The control of a travelling watering boom measures distance by counting pulses from its undriven axle. This wheel sits on that 19.96 mm steel axle and triggers an inductive sensor with a 12 mm face and 4 mm range, mounted level with the axle and set 2 mm off the rim. The road wheels roll 188 mm a turn, at up to 85 rpm, and one pulse is wanted for at least every 45 mm. A frame tube passes 52 mm from the axle's centre. The wheel carries no load but must not slip or creep along the axle. Damp air; 300 a year.

Five notches give a pulse every 188 / 5 = 38 mm; four would give 47 mm, too coarse. An 80 mm diameter leaves 12 mm to the frame tube.

The sensor needs a clear difference between metal and gap. The notches are 26 mm wide, more than two sensor faces, and 14 mm deep, more than three times its range. The teeth between them are about 24 mm long at the rim. The wheel is 12 mm thick, as wide as the sensor's face. At 85 rpm the sensor sees only seven pulses a second.

The profile is laser cut from S235, which an inductive sensor detects at its full range. The bore is drilled and reamed to 20 mm, since a laser-cut bore would not run true. With no torque to carry, one M6 set screw is enough. Its thread starts from the floor of a notch, which shortens it to 16 mm and keeps the rim whole. Zinc plating protects the wheel, with the bore masked.

CAD program (CadQuery, mm):

```python
"""Pulse wheel."""

import cadquery as cq

AXLE_BORE = 20
PULSE_D = 80
PULSE_W = 12
PULSE_TEETH, PULSE_GAP, PULSE_ROOT = 5, 26, 52  # gaps over two sensor faces wide and three ranges deep

gaps = (
    cq.Workplane("XY")
    .polarArray((PULSE_ROOT + PULSE_GAP) / 2, 0, 360, PULSE_TEETH)
    .rect(PULSE_GAP, PULSE_GAP)
    .extrude(PULSE_W)
    .edges("|Z")
    .fillet(4)
)

bore = cq.Workplane("YZ", origin=(0, 0, PULSE_W / 2)).circle(6 / 2).extrude(PULSE_D / 2)

wheel = (
    cq.Workplane("XY")
    .circle(PULSE_D / 2)
    .circle(AXLE_BORE / 2)
    .extrude(PULSE_W)
    .cut(gaps)
    .cut(bore)
)

result = wheel
```
